Please design the side beam of a harvesting robot's deck. Two identical beams lie level, one on each side of a column; x runs forward from the column's axis.

- The deck plate lies on top and ends at x = 120 mm. M8 screws from above hold it to the beam at x = ±100.
- A crate tray lies on top further out, with M8 screws at x = 442 and 782.
- Cross members, 40 mm square, butt against the inner face, centred at x = -140 and 840. They have M8 threads in their ends and are pulled up from outside. A third one butts at x = 100; it hangs from the deck plate and needs no screw through the beam.
- On one beam a cable arm needs M8 points on the outer face at x = -80 and -48.

The full crate puts 75 N on each beam at x = 612. The air is humid. We need 100 beams a year.

The top and outer faces need M8 points at scattered places, so I use standard 40 x 40 mm profile in 6063-T6 with an 8 mm slot in each face. Slot nuts then sit wherever a neighbour wants them, and both beams stay identical.

The beam runs from x = -160 to 860, 1,020 mm, so its ends are flush with the outer sides of the 40 mm cross members. At x = -140 and 840 an 8.2 mm hole is drilled sideways through the core, in line with the slots. A long M8 screw passes through it into the cross member, and its head bears on the slot's lips.

The crate pulls the beam down from the plate's edge, so it is a cantilever from the last screw, at x = 100: 75 N x 512 mm = 38 N·m. With a section modulus of about 5,500 mm³ that is 7 MPa, and the beam sinks about 0.4 mm under the crate. It is sawn, deburred, drilled and anodised against the damp.

CAD program (CadQuery, mm):

```python
"""Deck rail."""

import cadquery as cq

# 40 x 40 profile, slot 8
SIZE = 40
SLOT = 8.2
LIP = 4.5
GROOVE = 20
DEEP = 12.25
CORNER = 3
MOUTH = 0.5
START = -160
LENGTH = 1020
CROSS_RAILS = (-140, 100, 840)

face = SIZE / 2
half = [
    (face + 1, SLOT / 2),
    (face - LIP, SLOT / 2),
    (face - LIP, GROOVE / 2),
    (face - 8.4, GROOVE / 2),
    (face - DEEP, GROOVE / 2 - 4),
]


def at_mouth(edge):
    c = edge.Center()
    return max(abs(c.y), abs(c.z)) > face - 1 and min(abs(c.y), abs(c.z)) < SLOT


end = cq.Workplane("YZ", origin=(START, 0, 0))

rail = end.rect(SIZE, SIZE).extrude(LENGTH).edges("|X").fillet(CORNER)

groove = end.polyline(half + [(x, -y) for x, y in half[::-1]]).close().extrude(LENGTH)
for i in range(4):
    rail = rail.cut(groove.rotate((0, 0, 0), (1, 0, 0), 90 * i))
rail = rail.edges("|X").filter(at_mouth).fillet(MOUTH)

corner_holes = end.rarray(30, 30, 2, 2).rect(5.5, 5.5).extrude(LENGTH).edges("|X").fillet(1)
bore = end.circle(6.8 / 2).extrude(LENGTH)
rail = rail.cut(corner_holes).cut(bore)

cross_holes = (
    cq.Workplane("XZ")
    .pushPoints([(x, 0) for x in CROSS_RAILS[::2]])
    .circle(SLOT / 2)
    .extrude((SIZE - 2 * LIP - 1) / 2, both=True)
)

result = rail.cut(cross_holes)
```
